Each small roller of an omni wheel needs a core that turns on its pin; 216 are needed a year. The pin is hardened steel, 3 mm in diameter, and does not turn. The roller runs in a pocket 21 mm wide between flat aluminium walls. A rubber tyre, 19 mm across and 19 mm long, will be moulded round the core. It must not creep along the core or touch the walls.

On rough ground one roller may carry 550 N. When the wheel slides sideways at 2 km/h the roller spins at about 58 rad/s. There is dust, and nobody will oil the pins in the field.

The core is its own bearing, since ball bearings small enough to fit between a 3 mm pin and the tyre carry well under 550 N. Brass runs on hardened steel with little or no oil. At 550 N the pressure is 550 / (3 x 20.6) = 8.9 MPa, and the rubbing speed only 58 x 1.5 = 87 mm/s. The bore is reamed to 3.1 mm, so that some dust does not lock it.

It is 20.6 mm long, 0.8 mm beyond the tyre at each end. Brass therefore meets the pocket's walls and the rubber never does, with 0.4 mm of end play in all.

The outside is 8 mm, which leaves 5.5 mm of rubber. Over the middle 12 mm it is waisted to 6.5 mm: the rubber flows in and is locked endwise, even if its bond fails. The wall there is still 1.7 mm. C360 cuts cleanly, so the cores are turned from bar, parted off and faced, with 0.3 mm chamfers.

The model, in CadQuery:

```python
"""Roller core."""

import cadquery as cq

CORE_D, CORE_LENGTH, CORE_BORE = 8, 20.6, 3.1
CORE_WAIST, CORE_WAIST_LENGTH = 6.5, 12  # keys the tyre to the core
FINE_EDGE = 0.3

waist = (
    cq.Workplane("XY")
    .circle(CORE_D)
    .circle(CORE_WAIST / 2)
    .extrude(CORE_WAIST_LENGTH / 2, both=True)
)

core = (
    cq.Workplane("XY", origin=(0, 0, -CORE_LENGTH / 2))
    .circle(CORE_D / 2)
    .circle(CORE_BORE / 2)
    .extrude(CORE_LENGTH)
    .edges("%CIRCLE")
    .chamfer(FINE_EDGE)
    .cut(waist)
)

result = core
```
